Where a fixed tube meets a turning hose swivel in a pool cleaner, air and water must not leak in. One small piece has to join, guide and seal the two.

Datum: the fixed tube's upper end, distances upward.

- Fixed tube: 37.6 mm outside, 32.4 mm bore, widening 0.6° per side downward. A wall lies 5.5 mm below its end.
- Swivel: journal 40 mm in diameter, flat end face with a 34 mm bore. It may settle 1 to 2 mm above the tube and turns without end.
- Support: a rib 2 mm thick with a 45.1 mm bore, from 4.5 to 6.5 mm.
- Suction of 35 kPa, peaks 60 kPa, presses swivel and tube together; about 37 N in normal work.
- A hard pull on the hose can lift the rib 3 mm, and the swivel 1.2 mm more by its end play; the joint must not come apart.
- Goes in and out from above by hand. Gritty, chlorinated water.
- 40,000 a year, and spares.

The suction closes the joint, so a plain web between the two ends is seal and thrust bearing at once. It is 1.5 mm thick, with the tube's 32.4 mm opening, so it leaves no step there for debris.

Below the web a skirt laps the tube by 4.5 mm. That is 0.3 mm more than the 4.2 mm that the swivel can rise, should it drag the bush along, and stops short of the wall beneath. Above it a socket 8 mm deep guides the journal, with 0.6 mm of play for grit. The outside is 44.8 mm, so it slides through the rib's 45.1 mm bore and is still held sideways.

HDPE runs well on the swivel when wet, and this is the cheaper of the two pieces to wear out. It is injection moulded, parted and gated at the web, so one mould half forms the whole of the swivel's seat without a line across it. Chamfers at both mouths lead the parts in.

The part in CadQuery (millimetres):

```python
"""Seat bush. It caps the fixed tube. The swivel's journal runs in it, and the swivel's end on its web.

z runs upward, and the fixed tube's upper end, the brief's datum, lies at z = 298 (TUBE_END).
"""

import math
import cadquery as cq

CORE_DRAFT = 0.6
PLAY = 0.3
COLLAR = [(212, 35.6), (228, 34), (242, 30)]
RING_L = 6
TUBE_R, TUBE_BORE_R, TUBE_END = 19.3, 16.7, 298
BUSH_R = 22.4
BUSH_L = 8
BUSH_LAP = 4.5
BUSH_PLAY = 0.15
SEAT_T = 1.5
JOURNAL_R = 20
RING_AT = COLLAR[-1][0]
TUBE_FLANGE_AT = RING_AT + RING_L
SWIVEL_FROM = TUBE_END + SEAT_T


def tan(angle):
    return math.tan(math.radians(angle))


def round_piece(points):
    """A round piece about z, from points (along, radius)."""
    return (
        cq.Workplane("XZ")
        .polyline([(radius, along) for along, radius in points])
        .close()
        .revolve(360, (0, 0, 0), (0, 1, 0))
    )


def tube_radius(along):
    return TUBE_R - (along - TUBE_FLANGE_AT) * tan(CORE_DRAFT)


first, last, tube, journal = TUBE_END - BUSH_LAP, SWIVEL_FROM + BUSH_L, tube_radius(TUBE_END) + BUSH_PLAY / 2, JOURNAL_R + PLAY
web = tube_radius(TUBE_END) - TUBE_R + TUBE_BORE_R

result = round_piece([(first, tube + 0.6), (first, BUSH_R - 0.5), (first + 0.8, BUSH_R - 0.05), (SWIVEL_FROM, BUSH_R), (last, BUSH_R - 0.08), (last, journal + 0.6), (last - 0.8, journal + 0.04),
                    (SWIVEL_FROM, journal - 0.04), (SWIVEL_FROM, web), (TUBE_END, web), (TUBE_END, tube), (first + 0.8, tube + 0.05)])
```
